A controller board slides into the cuff of a robot hand from behind. Its front is already held; this part must hold its rear end. Distances run from the middle of the board's rear edge, at its underside.

- Board: 28 mm wide, 1.2 mm thick.
- Two lugs in the cuff face rearward, 3.5 mm ahead of the edge. Each has a 1.7 mm hole, 14.2 mm to the side and 3.6 mm up. The cuff's wall comes to within 2.45 mm of each hole's middle.
- Sockets hang under the board to within 2.75 mm of the edge. Their solder tails stand above it to within 4.25 mm.
- Behind the edge there is 2 mm of room out to 14 mm each side, then only 0.2 mm out to 16.8 mm.
- Plugs are pushed up into the sockets by hand, and pulled down again.
- It must come off with a screwdriver. Dry indoor use; 40 a year.

The board must be held up and down, but the sockets leave little of its edge free. I use a slotted bar, sintered in PA12, which needs no tool at 40 a year.

The slot is 1.35 mm high for the 1.2 mm board. Its upper lip reaches 3.5 mm over the board, short of the solder tails, and takes the push of the plugs. The lower lip reaches only 1.6 mm under it and so clears the sockets. The wall behind the edge is 1.3 mm thick and stays within the 2 mm of room.

Two ears, 1.5 mm thick, lie on the cuff's lugs and have 2.4 mm holes for 2.2 mm thread-forming screws. Above the board, the bar stops 11.2 mm from the middle, so the screw heads have room beside it.

CAD program (FreeCAD, mm):

```python
"""Board clip. x runs rearward and z up; the middle of the board's rear edge, at its underside, lies at (76, 0, 19.6)."""

import math
import FreeCAD as App
import Part
from FreeCAD import Vector

SEAT = 0.1  # between the board's rear edge and the wall behind it
TAP_CLEAR = 2.4
BOARD_X, BOARD_Z, BOARD_T = (9.5, 76), 19.6, 1.2
BOARD_CLIP_X = (72.5, 74, 77.4)
BOARD_CLIP_Y = 12.8
BOARD_CLIP_SCREW = (14.2, 23.2)


def block(x0, x1, y0, y1, z0, z1):
    return Part.makeBox(x1 - x0, y1 - y0, z1 - z0, Vector(x0, y0, z0))


(front, face, rear), (y, z), top = BOARD_CLIP_X, BOARD_CLIP_SCREW, BOARD_Z + BOARD_T + 0.15

# Screw plate, with a round boss at each end
r = 4.4 / 2
inner = y - math.sqrt(r**2 - 1)  # where the boss meets the plate's top edge
edges = [
    Part.LineSegment(Vector(front, -y, top), Vector(front, y, top)),
    Part.LineSegment(Vector(front, y, top), Vector(front, y, z - r)),
    Part.Arc(Vector(front, y, z - r), Vector(front, y + r, z), Vector(front, inner, z + 1)),
    Part.LineSegment(Vector(front, inner, z + 1), Vector(front, -inner, z + 1)),
    Part.Arc(Vector(front, -inner, z + 1), Vector(front, -y - r, z), Vector(front, -y, z - r)),
    Part.LineSegment(Vector(front, -y, z - r), Vector(front, -y, top)),
]
plate = Part.Face(Part.Wire([e.toShape() for e in edges])).extrude(Vector(face - front, 0, 0))
for s in (1, -1):
    plate = plate.cut(Part.makeCylinder(TAP_CLEAR / 2, face - front, Vector(front, s * y, z), Vector(1, 0, 0)))

# Lip under the board, wall behind it and bridge over it
lip = block(face + 0.4, rear, -BOARD_CLIP_Y, BOARD_CLIP_Y, BOARD_Z - 1.4, BOARD_Z)
wall = block(BOARD_X[1] + SEAT, rear, 3 - y, y - 3, BOARD_Z - 1.4, top + 2)
bridge = block(front, rear, 3 - y, y - 3, top, top + 2)

result = plate.multiFuse([bridge, wall, lip]).removeSplitter()
Part.show(result)
```
